Inside a robot's wrist, the drive to the tool flange crosses from one side to the other on two equal short shafts, each with a bevel gear at one end and a spur gear at the other. Measure from the bevel gear's outer face.

- Bevel gear: 12 mm bore, 0 to 13 mm, then a 0.5 mm shim, bore 12, outside 18. The middle of the gear's teeth lies at 0.8 mm, 16.8 mm from the axis.
- Ball bearings 15 × 28 × 7 at 13.5 to 20.5 and 48 to 55 mm; their inner rings turn with the shaft, and their outer rings lie in a sleeve, against a land that fills the space between them.
- Spur gear: 12 mm bore, 55 to 71 mm.
- Both gears are pressed on, with keys 4 × 4 × 10, and held by M5 end screws with washers.
- Peak torque 15 N m, reversing, at 1,740 rpm.
- Greased, closed room.
- 3,000 shafts a year.

The neighbours leave little freedom along the axis, so I keep the shape to two diameters. The middle is 15.012 mm from 13.5 to 55 mm. It carries both inner rings with a light press, and no shoulder is needed between them: gears and shim hold the rings from outside, and the sleeve's land holds them, through the balls, from inside.

Each gear seat is 12.02 mm, a press fit. The shaft is 70 mm long in a stack of 71. It stops 0.5 mm short at either end, so that the screw's washer clamps the gear.

The weak place is a gear seat, where a keyseat 2.5 mm deep lies over the M5 thread with 1 mm between them. Taking only the 9.5 mm that is left, with the thread's hole in it, 15 N m gives about 100 MPa of shear. The bevel gear's teeth bend its seat as well: 15 N m at 16.8 mm is 890 N, and over the 11.2 mm to the keyseat's inner end that makes 10 N m, or about 130 MPa. Together they count as some 215 MPa. Normalised C45 yields at 340. For fatigue I take the whole 12 mm less the hole, which has 61 MPa of bending and 46 of shear, and multiply by the keyseat's notch factors, about 2.5 and 1.5. Together that counts as some 190, and smooth C45 endures about 280 in reversed bending. It bears both without hardening, so the shaft is turned from bar, tapped at both ends and keyseated.

CAD program (FreeCAD, mm):

```python
"""Cross shaft, along z. The bevel gear's outer face, from which the brief measures, lies at z = 16."""

import FreeCAD as App
import Part
from FreeCAD import Vector

LEAD = 0.5  # lead-in chamfer
PRESS = 0.02
TIGHT = 0.012
B6902_BORE = 15
GEAR_FLOOR = 75
SLEEVE_FLOOR = 66
TRANSFER_GEAR_END = GEAR_FLOOR + 12
STUB = 12
STUB_SCREW = 5
STUB_TAP = 11
T_FRONT = 16
T_BACK = 29.5
SLEEVE_END = SLEEVE_FLOOR + 5
KEY_WIDTH, KEY_DEPTH, KEY_LENGTH = 4, 2.5, 10  # DIN 6885 A 4x4x10


def journal(bore):
    return (bore + TIGHT) / 2


CROSS_START, CROSS_END = T_FRONT + LEAD, TRANSFER_GEAR_END - LEAD
STUB_R = (STUB + PRESS) / 2
JOURNAL_R = journal(B6902_BORE)
CROSS_SHAFT = [(0, CROSS_START), (STUB_R - LEAD, CROSS_START), (STUB_R, CROSS_START + LEAD), (STUB_R, T_BACK),
               (JOURNAL_R - 0.3, T_BACK), (JOURNAL_R, T_BACK + 0.3),
               (JOURNAL_R, SLEEVE_END - 0.3), (JOURNAL_R - 0.3, SLEEVE_END),
               (STUB_R, SLEEVE_END), (STUB_R, CROSS_END - LEAD), (STUB_R - LEAD, CROSS_END), (0, CROSS_END)]
CROSS_SHAFT_KEYS = [T_BACK - 11.5, SLEEVE_END + 3]  # lower ends of the keyseats


def end_holes(start, end):
    r = STUB_SCREW / 2
    return [Part.makeCylinder(r, STUB_TAP + 0.5, Vector(0, 0, start - 0.5)),
            Part.makeCylinder(r, STUB_TAP + 0.5, Vector(0, 0, end - STUB_TAP))]


def turned(points):
    """An outline of (radius, height), revolved about z."""
    wire = Part.makePolygon([Vector(r, 0, z) for r, z in points + points[:1]])
    return Part.Face(wire).revolve(Vector(0, 0, 0), Vector(0, 0, 1), 360)


def key_seat(start, shaft_d, proud):
    """The seat of a round-ended key on the shaft's +x side, cleared by proud above the shaft."""
    x, r, end = shaft_d / 2 - KEY_DEPTH, KEY_WIDTH / 2, start + KEY_LENGTH
    low, high = start + r, end - r
    wire = Part.Wire([
        Part.Arc(Vector(x, -r, low), Vector(x, 0, start), Vector(x, r, low)).toShape(),
        Part.LineSegment(Vector(x, r, low), Vector(x, r, high)).toShape(),
        Part.Arc(Vector(x, r, high), Vector(x, 0, end), Vector(x, -r, high)).toShape(),
        Part.LineSegment(Vector(x, -r, high), Vector(x, -r, low)).toShape(),
    ])
    return Part.Face(wire).extrude(Vector(KEY_DEPTH + proud, 0, 0))


def make_cross_shaft():
    seats = [key_seat(start, STUB, 1) for start in CROSS_SHAFT_KEYS]
    return turned(CROSS_SHAFT).cut(seats + end_holes(CROSS_START, CROSS_END)).removeSplitter()


result = make_cross_shaft()
Part.show(result)
```
